- Carries a cocktail shaker on the tool face of a robot arm.
- Tool face, the datum: ISO 9409-1, 40 mm across, with a 20 mm centring bore. Screw heads inside that bore reach to 3 mm below the face. Seven M5 threads and one 5 mm dowel stand 45° apart on a 31.5 mm circle.
- Shaker: its block begins 66 mm out and offers a 16 mm bore. This runs out aslant at the block's back, where the shaker's holder leaves room for 12.9 mm of spigot. A 4 mm pin crosses that bore 7 mm in, at right angles to the dowel's direction.
- Hose guide: saddled on the side, a quarter turn clockwise from the dowel as seen from the shaker, held by two M3 screws 15 and 45 mm out.
- Load: shaker and drink, up to 4 kg, centred at most 143 mm beyond the face and 74 mm off the axis, at 3 g in all.
- The shaker must not twist or work loose.
- Wet with drinks; wiped daily.
- Yearly need: 1,000.

Shaking loads the stem with 4 × 9.81 × 3 = 118 N, which bends it by up to 19 N m at the tool face. A plain 20 mm bar takes that with 24 MPa. I turn it in one piece with its flange from 303 stainless, so there is no joint to loosen and little for drink to cling to.

The flange is 40 mm across and 6 mm thick. Four M5 screws just fit between its rim and the bar, and the dowel fixes the angle. The pilot is only 2.5 mm long, which keeps it 0.5 mm above the screw heads in the bore.

At the other end the bar steps down to a 16 mm spigot, 12 mm long. The shoulder sets the shaker's distance, and the cross pin stops it from turning or slipping off. The spigot is 0.04 mm smaller than its bore and would rock on the pin alone, so it goes in with retaining compound. The stress is higher there than in the bar: 118 N at about 107 mm gives 12.6 N m and 31 MPa. Two M3 threads in the side take the hose guide.

The part in build123d (millimetres):

```python
"""Stem."""

import math
from collections import namedtuple
from functools import cache
from build123d import *

PITCH = {3: 0.5, 4: 0.7, 5: 0.8, 6: 1, 8: 1.25, 16: 1.5}
CLEAR = {3: 3.4, 4: 4.5, 5: 5.5, 6: 6.6, 8: 9, 10: 11}
LEAD_IN = 0.5
PLAY = 0.04
NOTCH_V = 120
NOTCH_DEEP = 1.2
NOTCH_LONG = 4
NOTCH_CUTTER = 8
FLANGE_D = 40
FLANGE_PCD = 31.5
FLANGE_BORE = 20
STEM_D, STEM_FLANGE, STEM_LONG, STEM_SPIGOT, STEM_IN, STEM_PIN = 20, 6, 66, 16, 12, 7
PIN_D = 4
HOSE_STEM = (30, 30)
GUIDE_SCREW = 15


def bottom(z, x=0, y=0):
    return Plane((x, y, z), x_dir=(1, 0, 0), z_dir=(0, 0, -1))


def front(x, y=0, z=0):
    return Plane((x, y, z), x_dir=(0, 1, 0), z_dir=(1, 0, 0))


CENTRE = ((0, 0),)


def polar(r, angle):
    return r * math.cos(math.radians(angle)), r * math.sin(math.radians(angle))


def ring(pcd, n, start=None):
    """A bolt circle; the holes straddle the x axis unless a start is given."""
    return [polar(pcd / 2, (180 / n if start is None else start) + k * 360 / n) for k in range(n)]


def eased(profile, size=0.4):
    """A turned section (radius, z; counter-clockwise) with a lead-in chamfer on every square outside corner."""
    out = []
    for a, b, c in zip([profile[-1], *profile], profile, [*profile[1:], profile[0]]):
        u, v = Vector(b) - Vector(a), Vector(c) - Vector(b)
        if b[0] > 0 and u.normalized().cross(v.normalized()).Z > 0.99 and min(u.length, v.length) > 2.4 * size:
            out += [tuple(p)[:2] for p in (Vector(b) - u.normalized() * size, Vector(b) + v.normalized() * size)]
        else:
            out.append(b)
    return out


def section(profile):
    """The half section of a round piece, ready to revolve about z."""
    return Face(Wire.make_polygon([(r, 0, z) for r, z in profile]))


Seat = namedtuple("Seat", "name plane d depth fit points", defaults=(False, CENTRE))  # round and flat-bottomed; a fit has a lead-in
Pocket = namedtuple("Pocket", "name plane outline depth")
Notch = namedtuple("Notch", "name plane")  # a V along the plane's x, by which an axis is zeroed
Holes = namedtuple("Holes", "name plane points d depth kind through", defaults=("drill", True))  # drill, sink, ream or tap


def tapped(name, plane, points, m, depth, through=False):
    return Holes(name, plane, points, m, depth, "tap", through)


def hole_profile(f):
    r = f.d / 2
    if isinstance(f, Seat):
        mouth = [(r + LEAD_IN, 0), (r, -LEAD_IN)] if f.fit else [(r, 0)]
    elif f.kind == "sink":  # ISO 10642
        head = 1.12 * next(m for m in CLEAR if CLEAR[m] == f.d)
        mouth = [(head, 0), (r, r - head)]
    else:
        mouth = [(r, 0)]
    floor = [(r, -f.depth)]
    if isinstance(f, Holes) and f.kind == "tap" and not f.through:
        floor += [(r - PITCH[f.d] / 2, -f.depth), (r - PITCH[f.d] / 2, -f.depth - 2 * PITCH[f.d])]
    if isinstance(f, Holes) and f.kind == "ream" and not f.through:
        floor += [(r - 0.1, -f.depth), (r - 0.1, -f.depth - 0.6)]
    return [(0, 0), *mouth, *floor, (0, floor[-1][1])]


@cache
def notch_cutter():
    """What a pointed cutter sweeps along a notch."""
    r, half = NOTCH_CUTTER / 2, NOTCH_LONG / 2
    high = r / math.tan(math.radians(NOTCH_V / 2)) - NOTCH_DEEP
    with BuildPart(mode=Mode.PRIVATE) as cutter:
        extrude(Face(Wire.make_polygon([(0, 0, -NOTCH_DEEP), (0, r, high), (0, -r, high)])), amount=half, both=True)
        for s in (-1, 1):
            revolve(Face(Wire.make_polygon([(s * half, 0, -NOTCH_DEEP), (s * half, -s * r, high), (s * half, 0, high)])), Axis((s * half, 0, 0), (0, 0, 1)), 180)
    return cutter.part


def machine(features):
    """Cuts the features from the piece that is being built."""
    cutters = []
    for f in features:
        if isinstance(f, Pocket):
            cutters.append(Solid.extrude(f.plane * f.outline.face(), -f.plane.z_dir * f.depth))
        elif isinstance(f, Notch):
            cutters.append(f.plane.location * notch_cutter())
        else:
            cutters += [f.plane.location * Pos(*p) * Solid.revolve(section(hole_profile(f)), 360, Axis.Z) for p in f.points]
    add(cutters, mode=Mode.SUBTRACT)


STEM = eased([(0, -2.5), ((FLANGE_BORE - PLAY) / 2, -2.5), ((FLANGE_BORE - PLAY) / 2, 0), (FLANGE_D / 2, 0), (FLANGE_D / 2, STEM_FLANGE), (STEM_D / 2, STEM_FLANGE),
              (STEM_D / 2, STEM_LONG), ((STEM_SPIGOT - PLAY) / 2, STEM_LONG), ((STEM_SPIGOT - PLAY) / 2, STEM_LONG + STEM_IN), (0, STEM_LONG + STEM_IN)])
STEM_HOLES = [Holes("flange screws", bottom(0), ring(FLANGE_PCD, 4), CLEAR[5], STEM_FLANGE), Holes("dowel", bottom(0), [(0, -FLANGE_PCD / 2)], 5, STEM_FLANGE, "ream"),
              Holes("cross pin", front(STEM_SPIGOT / 2, 0, STEM_LONG + STEM_PIN), CENTRE, PIN_D, STEM_SPIGOT, "ream"),
              tapped("clamp screws", front(STEM_D / 2, 0, HOSE_STEM[0]), ((0, -GUIDE_SCREW), (0, GUIDE_SCREW)), 3, 6.5)]

with BuildPart() as stem:
    revolve(section(STEM))
    machine(STEM_HOLES)

result = stem.part
```
